Under the sensor head of a robotic mower, right below its vision computer, we want more surface to shed heat. The computer gives off 10 W. The head's cast aluminium base sheds most of it, and about 3 W should leave through this part. It hangs against the flat underside of the base with a soft thermal pad between. From the middle of the computer, two M3 screws come down 37 mm to the left and right, and reach about 6 mm into the part. Below the base, 18 mm are free above the shell and the head's foot plate. Behind the part stands the head's round pedestal, 96 mm across, its front 30.5 mm from the middle of the computer; ahead, the washers of three camera screws begin 22.2 mm from that middle. The mower travels at about 1 m/s, in wet grass and dust, and is hosed down; no water may follow the screws into the head. Quantity: 500 a year.

A constant finned section can be sawn from an extrusion, and 6063 is the usual alloy for that. I saw it 44 mm long and anodise it black against the weather. Its front edge, 22 mm from the middle, ends only 0.2 mm short of the camera screws' washers. So the saw may cut it up to 0.5 mm short but never long, and it is pushed towards the pedestal while its screws are tightened.

The section is 86 x 12 mm, which stays clear of the shell. A 3 mm base carries twelve fins 1.8 mm thick and 9 mm high, with 3 mm gaps. The whole surface is about 0.0165 m², over four times the 44 x 86 mm that it covers. At 8 W/m²K all over, 3 W would raise it by 3 / (8 x 0.0165) = 23 K. But without a draught, air hardly moves in such narrow gaps. The outside alone is about 0.0069 m², and 3 W raise that by 3 / (8 x 0.0069) = 54 K; at 23 K only 8 x 0.0069 x 23 = 1.3 W leave. So in still air the part misses its 3 W. Either the base must take the other 1.7 W, or the computer must run at a lower load while the mower stands. The whole head is to be tested at 10 W, standing and driving, to settle which.

The fins run along the direction of travel, so the mower's own movement sends air in at their front. The pedestal, only 8.5 mm behind the middle fins, turns that air aside, so I count on no draught. The fins point down, so water drips out. At each side a solid land 12.7 mm wide takes a screw. The M3 holes are 9 mm deep and leave 3 mm closed below, so water cannot get in along the thread.

The model, in CadQuery:

```python
"""Head heat sink."""

import cadquery as cq

SIDES = (-1, 1)  # left, right
SINK_L = 44
SINK_W = 86
SINK_H = 12
SINK_SCREW_Y = 37
SINK_TAP = 9

SINK_FINS, SINK_PITCH, SINK_FIN, SINK_BASE = 12, 4.8, 1.8, 3

sink = (
    cq.Workplane("XY", origin=(0, 0, -SINK_H))
    .box(SINK_L, SINK_W, SINK_H, centered=(True, True, False))
    .rarray(1, SINK_PITCH, 1, SINK_FINS + 1)
    .rect(SINK_L, SINK_PITCH - SINK_FIN)
    .cutBlind(SINK_H - SINK_BASE)
    .faces(">Z")
    .workplane(origin=(0, 0, 0))
    .pushPoints([(0, side * SINK_SCREW_Y) for side in SIDES])
    .hole(2 * 1.5, SINK_TAP)
)

result = sink
```
